Please design the plain corner post for the side frames of a stone saw. It carries the end of a rail bed on which a heavy bridge travels.

Heights count from the floor. The post stands on a foot plate, 300 x 310 mm, whose top is at 25. The rail bed, 250 wide, lies on it at 1,600. Between the posts run a sill, 200 wide and 120 high, from 320 to 440, and a rail beam, 100 wide and 140 high, from 1,460 to 1,600. Both are welded to the post's face, on its centre line.

Take 12 kN downward. When the carriage brakes, each post also gets 1.5 kN sideways at its top. It should move no more than 0.2 mm, counted as held at the sill's top. It stands in spray. We need 360 a year.

Sideways stiffness decides this post. The free length above the sill is 1,160 mm. A 200 x 200 x 8 tube has 3.6 x 10⁷ mm⁴, so 1.5 kN moves its top by 0.1 mm. A 120 x 120 x 8 tube would move about 0.5 mm and fail.

The vertical load hardly matters: 12 kN on about 6,000 mm² is 2 MPa. At 200 mm the post is also as wide as the sill, so the two weld together flush.

The length is 1,575 mm, from foot plate to rail bed. Both ends are sawn square and closed by those neighbours, which keeps spray out of the tube. S235 hollow section welds well and needs no work beyond the saw cut. There are no holes. The post is painted with the welded frame.

The part in FreeCAD (millimetres):

```python
"""Post. z counts up from the foot plate's top, 25 above the floor."""

import FreeCAD as App
import Part
from FreeCAD import Vector

PLATE = 25
FRAME_TOP = 1600
POST = (200, 200, 8)


def rounded_bar(width, height, radius, length):
    """Bar along z from z = 0, centred on the axis, with its long edges rounded."""
    bar = Part.makeBox(width, height, length, Vector(-width / 2, -height / 2, 0))
    edges = [e for e in bar.Edges if e.BoundBox.ZLength > length / 2]
    return bar.makeFillet(radius, edges)


def tube(section, z0, z1):
    """Hollow section along z."""
    width, height, wall = section
    outer = rounded_bar(width, height, 2 * wall, z1 - z0)
    inner = rounded_bar(width - 2 * wall, height - 2 * wall, wall, z1 - z0)
    return outer.cut(inner).translated(Vector(0, 0, z0))


result = tube(POST, 0, FRAME_TOP - PLATE)
Part.show(result)
```
